Each stator tooth needs an insulating piece on both ends, under the coil where it turns round the core. With twelve teeth that makes 24 to a motor and 72,000 a year, all alike.

Datum: the core's end face, with the tooth running outward from the motor's axis. The tooth is 3.5 mm wide, and its slots run from 13.5 to 23.5 mm radius. Paper slot liners stand 2 mm out of the core on both sides of the tooth. The finished coil is 3.8 mm high at its inner end and 6.4 mm at its outer end.

On one side of the motor a flat circuit board, 50 mm across, must rest 6.5 mm above the core. Keep the 24.7 mm bore free for a mandrel, and stay inside a 50.5 mm circle. The wire is 0.6 mm copper and may reach 155 °C; hot resin is later moulded round everything.

Class F heat and a second moulding rule out ordinary nylon, so this is PPS-GF40. At 72,000 a year it is injection moulded, parted on the face that lies on the core.

A saddle as wide as the tooth, 3.5 mm, rises 2 mm to meet the tops of the slot liners. Its upper edges have a 1 mm radius so that the wire bends without cutting its enamel.

At the inner end a guard 0.9 mm thick and 4.8 mm wide stands 4.2 mm high, above the 3.8 mm coil. It keeps loose turns out of the bore and starts at 12.6 mm radius, 0.25 mm clear of it.

The outer wall is 8 mm wide and 6.5 mm high. It holds the coil in and carries the circuit board just above the 6.4 mm end turns. Its outside follows a 49.5 mm circle. Guard and wall have 0.5° of draft.

CAD program (FreeCAD, mm):

```python
"""End insulator. Lies at z = 0 on the end of the tooth on +X, between the ends of two liners."""

import math
import FreeCAD as App
import Part
from FreeCAD import Vector

TOOTH_W = 3.5
SLOT_INNER_R = 13.5
SLOT_OUTER_R = 23.5
LINER_PROUD = 2
INSULATOR_D, INSULATOR_H, INSULATOR_W, GUARD_T, GUARD_H, GUARD_W = 49.5, 6.5, 8, 0.9, 4.2, 4.8
TAPER = math.tan(math.radians(0.5))


def tapered_block(x, length, width, height):
    """A block from x along +X, centred on y = 0, whose four sides lean in towards the top."""
    inset = height * TAPER
    block = Part.makeWedge(x, 0, -width / 2, -width / 2 + inset, x + inset,
                           x + length, height, width / 2, width / 2 - inset, x + length - inset)
    return block.rotated(Vector(0, 0, 0), Vector(1, 0, 0), 90)


half = TOOTH_W / 2
saddle = Part.makeBox(SLOT_OUTER_R - SLOT_INNER_R + GUARD_T, TOOTH_W, LINER_PROUD,
                      Vector(SLOT_INNER_R - GUARD_T / 2, -half, 0))
top_edges = [e for e in saddle.Edges
             if e.CenterOfMass.z > LINER_PROUD - 0.01 and abs(e.CenterOfMass.y) > half - 0.01]
saddle = saddle.makeFillet(1, top_edges)

# the wall that carries the coil board
wall = Part.makeCone(INSULATOR_D / 2, INSULATOR_D / 2 - INSULATOR_H * TAPER, INSULATOR_H)
wall = wall.rotated(Vector(0, 0, 0), Vector(0, 0, 1), 180)  # keeps the seam off the wall
wall = wall.common(tapered_block(SLOT_OUTER_R, INSULATOR_W, INSULATOR_W, INSULATOR_H))

# the guard that keeps the coil out of the bore
guard = tapered_block(SLOT_INNER_R - GUARD_T, GUARD_T, GUARD_W, GUARD_H)

result = saddle.multiFuse([wall, guard]).removeSplitter()
Part.show(result)
```
